Design the screw that goes into the cork; the flat tang it pivots on is a separate piece. Origin at the pivot, x toward the belly, y toward the head, tool shut.

The tang runs down from the pivot, leaning 7.7° toward the back. It is 3 mm thick, and its fork, from 7 to 13 mm below the pivot, will be cut to suit you. Joined there, the two must be equally strong. Shut, the worm rests on the handle's rim, about 3.7 mm behind the pivot and 17 mm below it. The lever covers it down to 51 mm from the lever's own pivot, which is 28 mm above yours. The tail's hook begins to slope out about 70 mm below you and stands out fully at about 74 mm, and your point must tuck in above it.

Corks are 45 to 55 mm long in an 18.5 mm bore, and must come out whole. Proof pull is 675 N along y. Turned clockwise to drive, wet with wine, 200,000 a year.

A cork stays whole if the screw follows its own path and leaves the middle alone. So this is an open right-handed coil of 2.8 mm wire, 8.6 mm across, with a 3 mm core and a pitch of 8.6 mm. It has 4¼ turns and then a tip that opens out at the same slope. Together they reach 40 mm, so a 45 mm cork is not pierced through.

The shank follows the tang's lean and so comes to rest on the rim. Below the lever the neck swings out into the coil, whose axis crosses the line of pull. The neck strays about 4 mm from that line: 675 × 4/2.16 ≈ 1,250 MPa taken as bending. Only hardened steel bears that, so the wire is stainless 420, coiled soft, laser-welded into the fork and hardened with the tang. A proof pull must confirm it.

Two ground facets meet in the point, which faces the handle when shut. Polishing eases the way into the cork.

The part in FreeCAD (millimetres):

```python
"""Worm."""

import math
import FreeCAD as App
import Part
from FreeCAD import Vector

PLAY = 0.1
CORNER_R = 0.6
WIRE, COIL_R, PITCH, TURNS, COIL_TOP, COIL_LEAN = 2.8, 2.9, 8.6, 4.25, Vector(0.6, -31.3, 0), 2.5  # neck and tip add about half a turn
SHANK, SHANK_LEAN, NECK, NECK_RADII = 24.5, 7.7, 4.6, (8, 3)
TIP_R, TIP_ANGLE, POINT_ROLL, POINT_KEEL, POINT_ANGLE = 6, 62, 45, 35, 14
TANG_LENGTH = 13
FORK_DEPTH = 6


def leaning(x, y, angle):
    a = math.radians(angle)
    return Vector(x * math.cos(a) - y * math.sin(a), x * math.sin(a) + y * math.cos(a), 0)


def turn(axis, angle):
    return App.Placement(Vector(0, 0, 0), App.Rotation(axis, angle))


def frame(origin, x_dir, normal):
    return App.Placement(origin, App.Rotation(x_dir, normal.cross(x_dir), normal, "ZXY"))


X, Z = Vector(1, 0, 0), Vector(0, 0, 1)
MANDREL, TIP_PITCH = frame(COIL_TOP, leaning(1, 0, -COIL_LEAN), leaning(0, -1, -COIL_LEAN)), PITCH * TIP_R / COIL_R


def worm_line():
    """The corners of shank and neck, the right-handed coil, and a tip that opens out a little at the same slope."""
    helix = Part.makeHelix(PITCH, TURNS * PITCH, COIL_R)
    helix.Placement = MANDREL
    coil = helix.Edges[0]
    helix = Part.makeHelix(TIP_PITCH, TIP_PITCH * TIP_ANGLE / 360, TIP_R)
    helix.Placement = (
        MANDREL * turn(Z, 360 * TURNS) * App.Placement(Vector(COIL_R - TIP_R, 0, TURNS * PITCH), App.Rotation())
    )
    tip = helix.Edges[0]
    shank = [leaning(0, -y, -SHANK_LEAN) for y in (TANG_LENGTH - FORK_DEPTH + CORNER_R, SHANK)]
    coil_start = coil.valueAt(coil.FirstParameter)
    return [*shank, coil_start - coil.tangentAt(coil.FirstParameter) * NECK, coil_start], coil, tip


def rounded_line(points, radii):
    """Straight edges through the points, with an arc at each inner corner."""
    edges, last = [], points[0]
    for before, corner, after, radius in zip(points, points[1:], points[2:], radii):
        back, ahead = (before - corner).normalize(), (after - corner).normalize()
        half = back.getAngle(ahead) / 2
        reach = radius / math.tan(half)
        arc_start, arc_end = corner + back * reach, corner + ahead * reach
        arc_middle = corner + (back + ahead).normalize() * (radius / math.sin(half) - radius)
        edges.append(Part.LineSegment(last, arc_start).toShape())
        edges.append(Part.Arc(arc_start, arc_middle, arc_end).toShape())
        last = arc_end
    return [*edges, Part.LineSegment(last, points[-1]).toShape()]


def point_facets(tip):
    """Two ground facets, under and outside the tip, meet in the point. Each rises along its y at POINT_ANGLE."""

    def across(origin, parameter):
        tangent = tip.tangentAt(parameter)
        return frame(origin, tangent.cross(MANDREL.Rotation.multVec(Z)), tangent) * turn(Z, POINT_ROLL)

    end = across(tip.valueAt(tip.LastParameter), tip.LastParameter)
    point = end.multVec(Vector(0, WIRE / 2 - PLAY, 0))
    along = across(point, tip.getParameterByLength(0.7 * tip.Length))
    return [along * turn(Z, side) * turn(X, 90) * turn(Z, 180) for side in (-POINT_KEEL, POINT_KEEL)]


neck, coil, tip = worm_line()
path = Part.Wire([*rounded_line(neck, NECK_RADII), coil, tip])
profile = Part.Wire([Part.makeCircle(WIRE / 2, neck[0], neck[0])])
worm = path.makePipeShell([profile], True, False)
for facet in point_facets(tip):
    ground = Part.makeBox(2 * PITCH, 2 * PITCH, PITCH, Vector(-PITCH, -PITCH, 0))
    ground.Placement = facet * turn(X, POINT_ANGLE)
    worm = worm.cut(ground)

result = worm
Part.show(result)
```
